Torque has to pass from a hobby servo's upright shaft to the hollow neck of a camera gimbal, without backlash at the neck. The neck closes round this part from both sides. Heights are from the gimbal's mounting face, distances from the shaft's axis.

- Shaft: 20-tooth spline, 4.8 mm across, from 26.5 to 29.5, taking a 2 × 6 centre screw from above. The servo's tower ends at 26.3.
- A fixed collar surrounds the shaft: bore 11.6, top at 28.1. Don't touch it.
- Neck: 14.5 bore from 28.2 to 29.95. In the middle of each half a key points inward, its tip 5.9 out and 2 wide, its flanks opening at 10°.
- Two bosses in the neck, 5.3 ahead at height 33.3, face each other 1.92 apart. A 1.7 mm screw joins them.
- The neck's bearing sets its height, so this part must adapt.
- Torque: 0.15 N m.

Backlash goes if the closing neck does the clamping. The disc is 14.58 mm across, 0.08 over the bore, so the halves squeeze its rim. Its two notches share the keys' 10° flanks but are 0.2 mm deeper, so the keys wedge before they bottom. Each carries about 0.15 / (2 × 0.0066) = 11 N.

An upright blade, 2 mm thick, is pinched between the bosses. Its slot is open at the top and clears the screw, so the hub finds its height before the neck is screwed shut.

The disc starts at 28.4, 0.3 above the collar. The spline socket reaches 1.9 mm below it in a 7.4 mm boss, inside the collar's bore, and a 1.1 mm floor takes the centre screw.

Acetal suits the fine teeth, which share 66 N at stall. It is injection moulded, with the gate on a 0.7 mm deep flat at the neck's seam, where nothing squeezes the rim.

The model, in build123d:

```python
"""Pan hub. Drives the yoke from the pan servo's spline. The neck's halves squeeze its rim and its forked blade and wedge a key into each notch;
it finds its own height before they are screwed shut, so that it doesn't strain against the collar.
The origin is on the shaft's axis at the disc's underside, 28.4 above the mounting face; x points to the rear, z up."""

from math import cos, radians, sin, tan
from build123d import *

LEAN = 13.7  # tilt axis, ahead of the pan axis
TILT_Z = 56.7  # tilt axis, above the mounting face
DRAFT = 1.5
RIB_DRAFT = 0.6
GATE_RECESS = 0.7  # room for a gate's vestige, which stands 0.5 at most
CRUSH = 0.04
CLEAR_D = 2.0
BOSS_D = 3.8
SPLINE_D, SPLINE_ROOT, SPLINE_TEETH, SPLINE_L = 4.8, 4.3, 20, 3  # micro servo spline, 20 teeth
SHAFT_TOP = 27
SHAFT_CLEAR_D = 2.3
SOCKET_FLOOR = 1.1
PAN_SERVO_Z = 2.5
NECK_Z = 25.2
FRONT_SCREW = (8.4, -23.4)
JOURNAL_PLAY = 0.3
COLLAR_D = 14.2
COLLAR_LIP_T = 1.4
LEDGE_R = (COLLAR_D + JOURNAL_PLAY) / 2
LEDGE_T = 1.4
COLLAR_FLOAT = 0.1
COLLAR_LIP_Z = NECK_Z + LEDGE_T + COLLAR_FLOAT
COLLAR_TOP = COLLAR_LIP_Z + COLLAR_LIP_T
HUB_Z, HUB_T, HUB_D, HUB_BOSS_D = COLLAR_TOP + 0.3, 1.6, 2 * (LEDGE_R + CRUSH), 7.4
HUB_MOUTH = PAN_SERVO_Z + SHAFT_TOP - SPLINE_L - HUB_Z  # of its socket, from the disc's underside
HUB_KEY_W, HUB_KEY_R, HUB_KEY_TAPER = 2, 5.9, 10
HUB_FLAT = HUB_D / 2 - GATE_RECESS
BLADE_W, BLADE_T = 3.8, 2
UP = (Align.CENTER, Align.CENTER, Align.MIN)


def spline_outline(play=0.0):
    steps = 4 * SPLINE_TEETH
    radii = [(SPLINE_D if k % 4 < 2 else SPLINE_ROOT) / 2 + play for k in range(steps)]
    turns = [radians(360 / SPLINE_TEETH * (k // 4 + (-0.1, 0.1, 0.4, 0.6)[k % 4])) for k in range(steps)]
    with BuildSketch() as spline:
        Polygon(*[(r * cos(t), r * sin(t)) for r, t in zip(radii, turns)], align=None)
    return spline.sketch


def spline_socket(mouth):
    """The room for a servo's spline, with a lead-in."""
    with BuildPart() as socket:
        with BuildSketch(Plane.XY.offset(mouth)):
            add(spline_outline(0.01))
        extrude(amount=SPLINE_L)
        with Locations((0, 0, mouth)):
            Cone(SPLINE_D / 2 + 0.1, SPLINE_ROOT / 2 - 0.1, 0.45, align=UP)
    return socket.part


def hub_key(grow=0.0):
    """A wedge that points at the pan axis from +y."""
    with BuildSketch() as key:
        with Locations((0, HUB_KEY_R - grow)):
            half = [(HUB_KEY_W / 2 + (rise - grow) * tan(radians(HUB_KEY_TAPER)), rise) for rise in (0, 2)]
            Polygon(*half, *[(-x, y) for x, y in reversed(half)], align=None)
    return key.sketch


screw = Vector(FRONT_SCREW[0] - LEAN, 0, TILT_Z + FRONT_SCREW[1] - HUB_Z)
with BuildPart() as hub:
    Cylinder(HUB_D / 2, HUB_T, align=UP)
    chamfer(hub.edges().filter_by(GeomType.CIRCLE).sort_by(Axis.Z)[-1], 0.3)
    # The gate lies on this flat, at the neck's seam, where the rim isn't squeezed
    split(bisect_by=Plane.YZ.offset(HUB_FLAT), keep=Keep.BOTTOM)
    with BuildSketch():
        with PolarLocations(0, 2):
            add(hub_key(0.2))
    extrude(amount=HUB_T, mode=Mode.SUBTRACT)
    with BuildSketch() as boss:
        Circle(HUB_BOSS_D / 2)
    extrude(amount=HUB_MOUTH + SPLINE_L + SOCKET_FLOOR, taper=DRAFT)
    extrude(boss.sketch, amount=HUB_MOUTH, taper=DRAFT)
    with BuildSketch(Plane.XY.shift_origin((screw.X, 0, 0)).offset(screw.Z)) as blade:
        Rectangle(BLADE_W, BLADE_T)
    extrude(amount=BOSS_D / 2 - 0.3, taper=RIB_DRAFT)
    extrude(blade.sketch, amount=HUB_T - 0.3 - screw.Z)
    with BuildSketch(Plane.XZ):
        with Locations((screw.X, screw.Z + CLEAR_D)):
            SlotCenterToCenter(2 * CLEAR_D, CLEAR_D, rotation=90)
    extrude(amount=BLADE_T, both=True, mode=Mode.SUBTRACT)
    add(spline_socket(HUB_MOUTH), mode=Mode.SUBTRACT)
    Cylinder(SHAFT_CLEAR_D / 2, SPLINE_L + SOCKET_FLOOR, align=UP, mode=Mode.SUBTRACT)

result = hub.part
```
